- The shoe presses a friction lining outward on a drum; an arm carries both round through 36°.
- Datum: pivot axis, z = 0 at the shoe's underside, angles anticlockwise from a line square to the spring's leg.
- Drum: radius 34.5, up to z 17.5. The lining, of PA6 moulded onto the shoe, fills the space from radius 33 and must not shift on the shoe.
- Spring leg: 6 mm square, z 4 to 10. Its outer face is 23.1 mm from the axis, parallel to the 90° direction, and ends 18 mm past the 0° line. It pushes outward with up to 1.8 kN.
- Arm: flat ramp through radius 33 at 0°, slanted 35° to the radius, drives the shoe; raised floor inside radius 23. Beside the ramp a web reaches out to radius 24.5 as far as 3°, and to radius 30 as far as -7°.
- Spring coil: outside radius 28.5, above z 9.8.
- Oscillates with every firing pulse, up to 100 °C.
- 100,000 a year.

The leg touches a patch of only about 5 by 4.5 mm, so 1.8 kN presses with about 80 MPa. Plastic would creep under that. Sintered steel bears it, and pressing gives the whole outline without machining.

The shoe is a curved block over 88°, 16 mm high, with its end cut at 35° to lie flat on the ramp. It has three levels, each with its own punch. A shelf 3.5 mm high passes under the leg and stiffens the block. The flat seat for the leg goes up to 9 mm. Above that only the back goes on, from radius 30 to 33, clear of the coil.

The pocket for the leg's tip reaches radius 29.6. If the back started at 30 all along, the punch for the 9 mm level would be only 0.4 mm wide at 39°, and it would break. So between 30° and 48° the back above 9 mm starts at radius 31.2. That gives the punch 1.6 mm and leaves the back 1.8 mm thick there, away from both grooves.

Two dovetail grooves in the back, at 12° and 76°, hold the lining. They run along the pressing direction, so the die forms them.

The model, in FreeCAD:

```python
"""Damping shoe."""

import FreeCAD as App
import Part
from FreeCAD import Vector
from math import cos, radians, sin, tan

DRUM_D = 69
WIRE = 6
COIL_R = 25.5
LEG_R = 18
LEG_BEND = 74
LEG_REACH = 18
LEG_X = LEG_R + (COIL_R - LEG_R) * cos(radians(LEG_BEND))
SHOE_IN, SHOE_OUT, SHOE_H, SHOE_ANGLE, NOSE_ANGLE = 26.5, 33, 16, 88, 5.5
SHELF_IN, SHELF_H, SHELF_ANGLES = 24, 3.5, (5, 75)  # passes under the leg and stiffens the shoe
SHOE_BACK, SHOE_STEP = 30, 9  # above the step only its back goes on, beside the coil
RELIEF_R, RELIEF_ANGLES = 31.2, (30, 48)  # the back starts further out behind the leg's tip, for a punch 1.6 mm wide
DOVETAILS, DOVETAIL_W, DOVETAIL_H = (12, 76), 4.5, 1.5
RAMP_SLANT = 35

ORIGIN = Vector(0, 0, 0)
Z = Vector(0, 0, 1)


def sector(inner, outer, start, end):
    def at(r, angle):
        return Vector(r * cos(radians(angle)), r * sin(radians(angle)), 0)

    middle = (start + end) / 2
    outline = Part.Wire([
        Part.LineSegment(at(inner, start), at(outer, start)).toShape(),
        Part.Arc(at(outer, start), at(outer, middle), at(outer, end)).toShape(),
        Part.LineSegment(at(outer, end), at(inner, end)).toShape(),
        Part.Arc(at(inner, end), at(inner, middle), at(inner, start)).toShape(),
    ])
    return Part.Face(outline).extrude(Z * SHOE_H)


def fillet_upright(shape, radius):
    edges = [e for e in shape.Edges if abs(e.tangentAt(e.FirstParameter).z) > 0.999]
    return shape.makeFillet(radius, edges)


def cylinder(radius):
    return Part.makeCylinder(radius, SHOE_H).rotated(ORIGIN, Z, 180)


def leg_room():
    """What the shoe leaves free above its shelf, with the flat seat of the spring's leg."""
    seat = fillet_upright(Part.makeBox(2 * WIRE, 2 * WIRE, SHOE_H), 0.4)
    seat.translate(Vector(LEG_X + WIRE / 2 - 2 * WIRE, LEG_REACH + 0.8 - 2 * WIRE, 0))
    return cylinder(SHOE_IN).fuse(seat)


ramp = Part.makeBox(DRUM_D, DRUM_D, SHOE_H, Vector(-DRUM_D / 2, -DRUM_D, 0))
ramp = ramp.rotated(ORIGIN, Z, RAMP_SLANT).translated(Vector(SHOE_OUT, 0, 0))

wide = DOVETAIL_W / 2
narrow = wide - 2 * DOVETAIL_H / tan(radians(65))
dovetail = Part.Face(Part.makePolygon([
    Vector(SHOE_OUT - DOVETAIL_H, -wide, 0),
    Vector(SHOE_OUT + DOVETAIL_H, -narrow, 0),
    Vector(SHOE_OUT + DOVETAIL_H, narrow, 0),
    Vector(SHOE_OUT - DOVETAIL_H, wide, 0),
    Vector(SHOE_OUT - DOVETAIL_H, -wide, 0),
])).extrude(Z * SHOE_H)

shoe = (
    sector(SHOE_IN, SHOE_OUT, -NOSE_ANGLE, SHOE_ANGLE)
    .fuse(sector(SHELF_IN, SHOE_BACK, *SHELF_ANGLES))
    .cut(ramp)
)
for angle in DOVETAILS:
    shoe = shoe.cut(dovetail.rotated(ORIGIN, Z, angle))
shoe = fillet_upright(shoe.removeSplitter(), 0.4)

shoe = shoe.cut(leg_room().translated(Z * SHELF_H))
shoe = shoe.cut(cylinder(SHOE_BACK).translated(Z * SHOE_STEP))
relief = fillet_upright(sector(SHELF_IN, RELIEF_R, *RELIEF_ANGLES), 0.4)
shoe = shoe.cut(relief.translated(Z * SHOE_STEP))

result = shoe.removeSplitter()
Part.show(result)
```
